This is the core of a narrow robot wheel: it carries a glued-on foam ring, 34 mm in bore and 8.4 mm wide, and twenty are needed a year. It is driven by an aluminium hexagon, 8 mm across flats and 5 mm long, which stands on a 14 mm shoulder in line with the foam's inner side and has a 0.6 mm lead at its tip. An 11 mm washer on the hexagon's end holds the wheel on. Fixed screw heads stand 0.95 mm behind the wheel's inner side, the drive may stall at 0.8 N m, there must be no backlash, and use is indoors.

No backlash on a hexagon means an interference fit, so the material has to give a little without cracking. Nylon does, and powder printing makes twenty a year without a mould.

The hexagonal hole is 7.92 mm across flats, 0.08 mm tight, with a 0.34 mm lead on the side that goes on first. Powder printing scatters by about 0.2 mm, which could leave the hole loose, so it must be printed at 7.6 mm and broached to 7.92 mm; the model shows it finished. The web round it is 5 mm thick, the same as the hexagon's length, so the washer lies on the metal end and just covers the nylon beside it. The web is flush with the rim's inner side, and nothing reaches toward the screw heads.

At stall, six half-flats of 2.3 x 4.1 mm push at a mean lever of 1.15 mm: 800 / 65 = 12 MPa, about a third of what this nylon bears.

Outside, a ring of 34 mm with a 1.5 mm wall gives the foam its full width for glue. The web has six 5 mm windows.

The model, in FreeCAD:

```python
"""Rear rim."""

import math

import FreeCAD as App
import Part
from FreeCAD import Vector

REAR_TYRE_W = 8.4
RIM_D, RIM_BORE = 34, 31
WEB_T, WEB_WINDOW, WEB_WINDOW_R, WEB_WINDOWS = 5, 5, 11, 6
HEX_AF, HEX_PRESS, HEX_LEAD = 8, 0.08, 0.6  # the rim is pressed on its hub's hexagon, so that it has no backlash
width = REAR_TYRE_W
web_at = 0

rim = Part.makeCylinder(RIM_D / 2, width).cut(Part.makeCylinder(RIM_BORE / 2, width))
rim = rim.makeChamfer(0.3, [e for e in rim.Edges if isinstance(e.Curve, Part.Circle)])

web = Part.makeCylinder((RIM_D + RIM_BORE) / 4, WEB_T, Vector(0, 0, web_at))
cutters = []
for i in range(WEB_WINDOWS):
    a = 2 * math.pi * i / WEB_WINDOWS
    centre = Vector(WEB_WINDOW_R * math.cos(a), WEB_WINDOW_R * math.sin(a), web_at)
    cutters.append(Part.makeCylinder(WEB_WINDOW / 2, WEB_T, centre))

hex_r = (HEX_AF - HEX_PRESS) / 2 / math.cos(math.pi / 6)
corners = [
    Vector(hex_r * math.cos(i * math.pi / 3), hex_r * math.sin(i * math.pi / 3), web_at)
    for i in range(6)
]
hexagon = Part.Face(Part.makePolygon(corners + corners[:1]))
cutters.append(hexagon.extrude(Vector(0, 0, WEB_T)))
for cutter in cutters:
    web = web.cut(cutter)

part = rim.fuse(web).removeSplitter()
lead = Part.makeCone(HEX_AF / 2 + HEX_LEAD / 2, HEX_AF / 2 - HEX_LEAD / 2, HEX_LEAD, Vector(0, 0, web_at))
part = part.cut(lead)

result = part
Part.show(result)
```
